Six circuits cross from a fixed to a turning part through a small slip ring drum. Design the track for one circuit.

- It is bonded on an insulating sleeve of diameter 62.9 that turns at up to 110 rpm, both ways.
- Tracks repeat every 2 mm along the axis, with 0.5 mm insulating washers of diameter 70 between them.
- The brush is a round wire of 0.3 mm. Its two legs touch the track as tangents with about 0.08 N each and may stand 0.2 mm off the track's middle.
- 1 A at 60 V, low contact noise.
- A lead, 0.8 mm in diameter over its insulation, is soldered to the inside. It runs in a slot along the outside of the sleeve, just under 8 mm wide and about 1.5 mm deep, which all six leads share.
- 2,400 a year.

A pitch of 2 mm less a 0.5 mm washer leaves a ring 1.5 mm wide. The bore is 63, giving 0.05 mm all round for the adhesive, and the outside is 67, so the washers stand 1.5 mm proud as barriers.

A plain cylinder would let the wire wander against a washer. The track is a 90° vee, 0.5 deep and 1 mm wide at the top. It catches a leg up to 0.5 mm off centre, against the 0.2 mm that can occur, and the wire then rests on two flanks. Under the vee 1.5 mm of brass remains, enough to solder the lead to the bore.

Brass C360 turns cleanly and solders well. The ring is turned from tube with its vee and parted off, then polished and plated with nickel and hard gold, because bare brass would tarnish and make the light contact noisy.

The part in OpenSCAD (millimetres):

```openscad
// Contact ring.

$fn = 180;

CONTACT_W = 1.5;
CONTACT_BORE = 63;
CONTACT_D = 67;
VEE_DEPTH = 0.5;

half = CONTACT_W / 2;

// Turned piece, from (diameter, z) corners of its half section.
module turned(outline) {
    rotate_extrude()
        polygon([for (p = outline) [p[0] / 2, p[1]]]);
}

turned([
    [CONTACT_BORE, -half],
    [CONTACT_D, -half],
    [CONTACT_D, -VEE_DEPTH],
    [CONTACT_D - 2 * VEE_DEPTH, 0],
    [CONTACT_D, VEE_DEPTH],
    [CONTACT_D, half],
    [CONTACT_BORE, half]
]);
```
